- Job: carries one side edge of the work deck in a welded steel robot cabinet, and forms the head of the opening below it.
- Datum: middle of the rail's length, on the deck's underside and the cabinet's outer face.
- Posts: 100 mm square steel, with facing sides at ±490 mm. The rail joins both for good and lies flush with them.
- Deck: steel sheet, resting on top.
- Below: one side has two doors on pivot plates, with a 50 mm upright between. Each plate is held from below by two M4 screws at ±477 mm, 30 and 45 mm in from the outer face. The other side has a fixed panel.
- Room: the sill lies 545 mm below the datum; at least 470 mm must stay open for access.
- Load: a fitter leaning on the deck's edge, 1,000 N at mid-length.
- Dry hall, finished with the frame. 120 a year.

The rail has to be low, to keep the opening tall, and as wide as the posts. A rectangular S235 tube of 100 × 60 mm with a 5 mm wall does both and leaves 485 mm open. It is sawn to 980 mm and welded between the posts.

With its ends taken as free to turn, 1,000 N at the middle gives 1,000 × 980 / 4 = 245 N m. The section modulus is about 27,400 mm³, so the stress is 9 MPa and the sag about 0.1 mm. Strength doesn't set the wall; the threads do. Five millimetres gives an M4 screw seven turns, so the pivot plates need no nuts inside a closed tube.

The four holes are drilled and tapped in a jig before welding. The rail over the fixed panel has the same holes and leaves them unused, which keeps one piece for both sides. It is powder-coated with the frame, with the threads masked.

CAD program (CadQuery, mm):

```python
"""Side deck rail. The origin is the tube's centre: x runs along the rail, -y is the cabinet's outside and z is up. The brief's datum lies at (0, -50, 30)."""

import cadquery as cq

SIDES = (-1, 1)

HALF = 590
TUBE = 100
TUBE_WALL = 5
TUBE_R = 8
INNER = HALF - TUBE
SIDE_RAIL_H = 60
GAP = 3
PIVOT_IN = 10
PIVOT_SCREWS = (30, 45)
PIVOT_X = INNER - GAP - PIVOT_IN
PIVOT_D = 4
SIDE_RAIL_HOLES = [(s * PIVOT_X, deep - TUBE / 2) for s in SIDES for deep in PIVOT_SCREWS]

height = SIDE_RAIL_H
wall = TUBE_WALL

bore = (
    cq.Workplane("XY")
    .box(2 * INNER, TUBE - 2 * wall, height - 2 * wall)
    .edges("|X")
    .fillet(TUBE_R - wall)
)

# Threads are plain, at the major diameter.
holes = (
    cq.Workplane("XY", origin=(0, 0, -height / 2))
    .pushPoints(SIDE_RAIL_HOLES)
    .circle(PIVOT_D / 2)
    .extrude(wall)
)

result = (
    cq.Workplane("XY")
    .box(2 * INNER, TUBE, height)
    .edges("|X")
    .fillet(TUBE_R)
    .cut(bore)
    .cut(holes)
)
```
